Hose water and acid splashes must not run down the stem of our DN100 valve into its neck. Design the carrier for two weather O-rings, one sealing on the stem and one on the neck.

Take the floor of the neck's counterbore as zero. The counterbore is 24 mm in diameter and 6.7 deep, with a small lead-in at its mouth; above it the bore widens to 26 mm. A circlip's underside lies 7.2 mm above the floor and keeps the part in. The stem is 15.97 mm and turns by 90 degrees; a bearing below takes its side load, so this part carries none. The O-rings are 16 x 1.5 and 21.5 x 1.5 mm and want 15 to 25% squeeze. The neck can reach 120 °C. The part must come out by hand at overhaul. One per valve, 2,000 a year.

With no load to carry, the bushing can be PTFE: it cannot rust in place or score the stem. It is turned, grooved and parted from rod in one chucking.

It is 7 mm long, which leaves 0.2 mm under the circlip. Both grooves lie at mid-length, 2.15 mm wide and 1.1 deep. The inner ring has 1.215 mm of room between groove and stem, a squeeze of 19%. The outer one has 1.15 mm to the counterbore, 23%. Between the groove floors 1.65 mm of wall remains.

The outside is 23.9 mm and the bore 16.2. Heated by 100 K, PTFE this size would grow by about 0.3 mm, more than the gap to the iron. A hot bushing therefore grips its counterbore, but its bore still clears the stem. The lower edges have 0.5 mm chamfers, to enter the counterbore and pass over the stem's end.

The plain top gives no grip while the stem is in. At overhaul the neck is first lifted off the stem; with the circlip and the inner ring out, a hook in the inner groove draws the bushing by hand.

CAD program (OpenSCAD, mm):

```openscad
// Top bushing.

$fn = 96;

STEM_D = 16;
BREAK = 0.5;
BUSH_D = 24;  // smaller than the 26 mm bore that holds the circlip, so that the outer ring passes the circlip's groove untouched
BUSH_L = 7;
BUSH_OD = BUSH_D - 0.1;  // slides in cold; hot PTFE fills the gap and grips
BUSH_ID = STEM_D + 0.2;
WEATHER_W = 2.15;
WEATHER_DEEP = 1.1;
eps = 0.05;

// Half section of the ring, with both bottom edges broken
module section() {
    ro = BUSH_OD / 2;
    ri = BUSH_ID / 2;
    polygon([
        [ri + BREAK, 0],
        [ro - BREAK, 0],
        [ro, BREAK],
        [ro, BUSH_L],
        [ri, BUSH_L],
        [ri, BREAK]
    ]);
}

// Grooves for the weather rings, inside and outside
module grooves() {
    translate([0, (BUSH_L - WEATHER_W) / 2]) {
        translate([BUSH_ID / 2 - eps, 0])
            square([WEATHER_DEEP + eps, WEATHER_W]);
        translate([BUSH_OD / 2 - WEATHER_DEEP, 0])
            square([WEATHER_DEEP + eps, WEATHER_W]);
    }
}

rotate_extrude()
    difference() {
        section();
        grooves();
    }
```
